Along each side of a mobile robot runs an open groove, 156 to 205 mm above the floor, through which safety scanners look out. Its top must be shut so that dirt and stray light don't reach the inside. Measured inward from the side's outer face, the lower skirt ends in an upstand from 75 to 76.5 mm, with its top edge at 205 mm height. The upper cover is 1.5 mm sheet with its lower edge at the same height, and is put on sideways later. Both are 724 mm long. Nothing may hang into the groove, and hardware behind the cover starts at 210 mm. It carries no load. Make 300 a year, two per robot.

A fourth flange on the skirt could close the groove, but it would shut a channel 49 mm high and 75 mm deep round the bending punch. A separate flat strip is simpler: DC01 sheet, 1.5 mm like its neighbours, laser cut and welded to the skirt before coating.

It is 724 mm long and 74.5 mm wide. The inner edge lies on the upstand's top, over its full 1.5 mm. The outer edge stops 0.5 mm short of the cover's inner face, so the cover slides on without scraping the paint.

The strip occupies 205 to 206.5 mm in height. It therefore stays out of the scanners' view and 3.5 mm below the hardware above. With no load to carry, it needs no stiffening fold.

The part in CadQuery (millimetres):

```python
"""Side roof. x runs along the side, y = -355 is the side's outer face, and z = 0 lies 205 mm above the floor."""

import cadquery as cq

BASE_W, SKIN, SEAM_X, JOINT = 710, 1.5, 363, 2
SHELF_IN = 75

SIDE_HALF = SEAM_X - JOINT / 2


def scan_roof(start, end):
    """Shuts the scanners' groove from the skirt's upstand to the cover, between two x."""
    outer = -BASE_W / 2 + SKIN + 0.5
    inner = -BASE_W / 2 + SHELF_IN + SKIN
    return (
        cq.Workplane("XY", origin=(start, outer, 0))
        .box(end - start, inner - outer, SKIN, centered=False)
    )


result = scan_roof(-SIDE_HALF, SIDE_HALF)
```
